Design the piece that closes one end of a mower's steel fuel tank and also hangs the tank in the frame. The tank's long walls are 1.52 mm sheet and form a box section 76 mm deep and 180 mm high. A full tank weighs about 14 kg and sees 3 g bumps, so each end carries some 200 N.

Measured from the tank's middle, the frame offers a level flange from 410 mm outward, flush with the tank's top, with two M6 nuts at 420 mm, 44 mm apart. Both tank and frame are weldments: the tank's length strays by a millimetre or so, the frame's width by 3 mm. The joint must be fuel-tight; 600 ends are needed a year.

One bent plate can be both end wall and hanger, which saves a bracket and its welds. I laser-cut it from DC01, a soft sheet that bends and welds well, and bend the top outward into an ear.

The wall's outer face lies at 405 mm, so it passes the flange's edge with 5 mm to spare. The ear reaches 429 mm and rests on the flange. I take 3.04 mm, twice the walls' thickness, because the ear works in bending: 200 N at about 16.5 mm from the wall gives 3.3 N m, or roughly 28 MPa over the 76 mm width. The thicker edge also gives the weld to the thin walls some body.

The two holes for the M6 screws are slots 7.6 mm wide and 11 mm long, with their length along the tank. Round 7.6 mm holes wouldn't be enough: 0.8 mm of play at each end takes up 1.6 mm, and the two weldments can stray by 4 mm together, so the tank might not go on. The slots give 2.5 mm at each end and take up 5 mm. With the screws at the slots' inner ends, the wall still clears the flange's edge by 2.5 mm; at their outer ends, the 200 N act at 19 mm and give 3.8 N m, or roughly 32 MPa, which is still little for this steel. Each slot takes an M6 x 16 screw with a plain 12 mm washer under its head.

The part in CadQuery (millimetres):

```python
"""Tank end."""

import cadquery as cq

STRAP = 3.04
STRAP_BEND = 3
CLEAR = {3: 3.4, 4: 4.5, 5: 5.5, 6: 6.6, 8: 9, 10: 11, 12: 13}  # clearance holes
SIDES = (1, -1)  # to each side of the middle of the tank's depth
TANK_X = 405
TANK_D = 76
TANK_H = 180
TANK_EAR_X, TANK_BOLT_X, TANK_BOLTS = 429, 420, 44
TANK_SLOT = 11  # overall length of the screws' slots

end = (
    cq.Workplane("XZ")
    .polyline(
        [
            (TANK_X, -TANK_H),
            (TANK_X, 0),
            (TANK_EAR_X, 0),
            (TANK_EAR_X, STRAP),
            (TANK_X - STRAP, STRAP),
            (TANK_X - STRAP, -TANK_H),
        ]
    )
    .close()
    .extrude(TANK_D / 2, both=True)
)
end = end.edges(cq.selectors.NearestToPointSelector((TANK_X, 0, 0))).fillet(STRAP_BEND)
end = end.edges("|Y and <X and >Z").fillet(STRAP_BEND + STRAP)

slots = (
    cq.Workplane("XY")
    .pushPoints([(TANK_BOLT_X, k * TANK_BOLTS / 2) for k in SIDES])
    .slot2D(TANK_SLOT, CLEAR[6] + 1)  # long in X, for the play of two weldments
    .extrude(STRAP)
)

result = end.cut(slots)
```
